This is the washable cloth of a robot mop: two per robot, so 120,000 a year before spares.

It hangs on a ring of hook tape, 122 mm across with a 23 mm centre hole, under a disc turning at 180 rpm. In working position the tape is 5 mm above a hard floor, and the disc can follow dips 2 mm deeper. It presses with about 4 N.

The two discs turn side by side on axes 130 mm apart, and their cloths must not rub on each other. The strip missed between them should be as narrow as possible. Water reaches the cloth from above through the disc. The owner peels it off, washes it and presses it back on.

The cloth should be as wide as its neighbour allows. With axes 130 mm apart I make it 128 mm, which leaves a 2 mm gap, and a strip of that width stays unmopped. The gap keeps the edges apart only while both cloths sit true: pressed on by eye alone, 1 mm off centre on each is enough to make them rub. So the cloth's 20 mm hole fits round a ring under the disc, which I ask of the disc's designer: 19 mm across, with a 1.3 mm wall, and 3 mm high, to pass the 1 mm tape and reach 2 mm into the hole. It is open in the middle, because the disc's magnet goes in there from below; the disc's moulding gate, now 8 mm from the axis, moves in to 5.5 mm to clear the wall. Neither cloth can then sit more than 0.5 mm off, and 1 mm of the gap remains. The ring ends 3 mm above the floor, and still 1 mm above it when the cloth has lost 2 mm to wear. The rim stands 3 mm beyond the tape, so a soft edge meets skirting and not the hooks.

It is 5 mm thick, filling the space between tape and floor, so the disc's 2 mm of extra travel is kept for dips and for wear.

A 20 mm hole takes out the middle and centres the cloth on the disc's ring. There is no tape inside 23 mm to hold the cloth, and at 10 mm radius it moves at only 0.19 m/s against 1.2 m/s at the rim, so little scrubbing is lost.

A flat ring needs no sewing to shape. It is cut from microfibre sheet with a steel-rule die, and its loops hold on the hooks directly.

The model, in OpenSCAD:

```openscad
// Mop pad.

$fn = 180;

PAD_D = 128;
PAD_T = 5;
bore = 20;  // fits round the disc's centring ring, 19 across
eps = 0.01;

difference() {
    cylinder(d = PAD_D, h = PAD_T);
    translate([0, 0, -eps])
        cylinder(d = bore, h = PAD_T + 2 * eps);
}
```
